In a telescopic arm, a flat cable comes down a moving post and then runs level along a channel to a roller. It must stay taut there, or it would rub on the slides. This part guides it round the corner and keeps it tight. Heights are from the middle of the level cable.

- Post: a flat vertical face with a hole for a 2.2 mm tapping screw, 21.65 mm up. The post ends 7.15 mm up, and the cable runs off underneath it.
- Cable: four bonded wires, 2.8 × 0.7 mm. It is tied to this part above the corner.
- Channel: 4.5 mm wide, centred under the screw. Its floor lies 2.85 mm down and its sides rise 1.65 mm up.
- Pull on the cable: about 2 N, with a few millimetres of give.
- The arm makes many strokes a day.
- 200 a year.

One leaf of spring steel does both jobs. It is screwed flat to the post, leans back from it by 10°, and curls forward under the post at the bottom. The cable is tied to the blade and follows the outside of the curl, so it bends at about 3 mm radius and not over an edge. A 4 mm toe supports it as it leaves.

The leaf is 3.6 mm wide: wider than the cable, yet 0.45 mm clear of the channel on each side.

Thickness sets the pull. At 0.3 mm, 2 N draws the foot in by about 2 × 18.65³ / (3 × 190,000 × 0.0081) = 2.8 mm. The stress at the upper bend is 2 × 18.65 / (3.6 × 0.3² / 6), about 690 MPa. Soft stainless would stay bent at that, so the leaf is hard-rolled 301.

It is laser-cut as a plain strip with one 2.3 mm hole, then bent. Its life over many strokes is still to be tested.

The part in FreeCAD (millimetres):

```python
"""Cable spring. Heights here are from the roller's axis, 5.85 below the middle of the level cable."""

import math
import FreeCAD as App
import Part
from FreeCAD import Vector

CABLE = (2.8, 0.7)
CABLE_X = 19.75
ROLLER = (11, 3)
POST_Y = (-23, -15)
LEAF, LEAF_Z, LEAF_ROOT, LEAF_LEAN, LEAF_R, LEAF_TOE = (3.6, 0.3), 27.5, 3, 10, 2.5, 4
CABLE_Z = (ROLLER[0] + CABLE[1]) / 2


def polar(centre, radius, angle):
    """The point at that radius and angle (degrees, from +y towards +z) around centre."""
    a = math.radians(angle)
    return centre + Vector(0, radius * math.cos(a), radius * math.sin(a))


def leaf_path(side=0):
    """The middle line of the cable spring in y and z: down the post, leaning back, and round under the post.

    side moves the line towards the post. Gives the edges and the two end points.
    """
    x = CABLE_X - LEAF[0] / 2
    y, foot, lean = POST_Y[0] - LEAF[1] / 2, CABLE_Z + (CABLE[1] + LEAF[1]) / 2, math.radians(LEAF_LEAN)

    knee = Vector(x, y - LEAF_R, LEAF_Z - LEAF_ROOT)
    knee_end = polar(knee, LEAF_R, -LEAF_LEAN)
    blade = (knee_end.z - foot - LEAF_R * (1 + math.sin(lean))) / math.cos(lean)
    blade_end = polar(knee_end, blade, -90 - LEAF_LEAN)
    curl = polar(blade_end, LEAF_R, -LEAF_LEAN)

    r_knee, r_curl = LEAF_R + side, LEAF_R - side
    top = Vector(x, y + side, LEAF_Z + LEAF_ROOT)
    k1, k2, k3 = [polar(knee, r_knee, a) for a in (0, -LEAF_LEAN / 2, -LEAF_LEAN)]
    c1, c2, c3 = [polar(curl, r_curl, a) for a in (180 - LEAF_LEAN, 225 - LEAF_LEAN / 2, 270)]
    toe = c3 + Vector(0, LEAF_TOE, 0)

    edges = [
        Part.LineSegment(top, k1).toShape(),
        Part.Arc(k1, k2, k3).toShape(),
        Part.LineSegment(k3, c1).toShape(),
        Part.Arc(c1, c2, c3).toShape(),
        Part.LineSegment(c3, toe).toShape(),
    ]
    return edges, top, toe


front, front_top, front_toe = leaf_path(LEAF[1] / 2)
back, back_top, back_toe = leaf_path(-LEAF[1] / 2)
toe_end = Part.makeLine(front_toe, back_toe)
top_end = Part.makeLine(back_top, front_top)
profile = Part.Wire(front + [toe_end] + back[::-1] + [top_end])
leaf = Part.Face(profile).extrude(Vector(LEAF[0], 0, 0))

hole = Part.makeCylinder(2.3 / 2, LEAF[1], Vector(CABLE_X, POST_Y[0] - LEAF[1], LEAF_Z), Vector(0, 1, 0))
leaf = leaf.cut(hole)

result = leaf
Part.show(result)
```
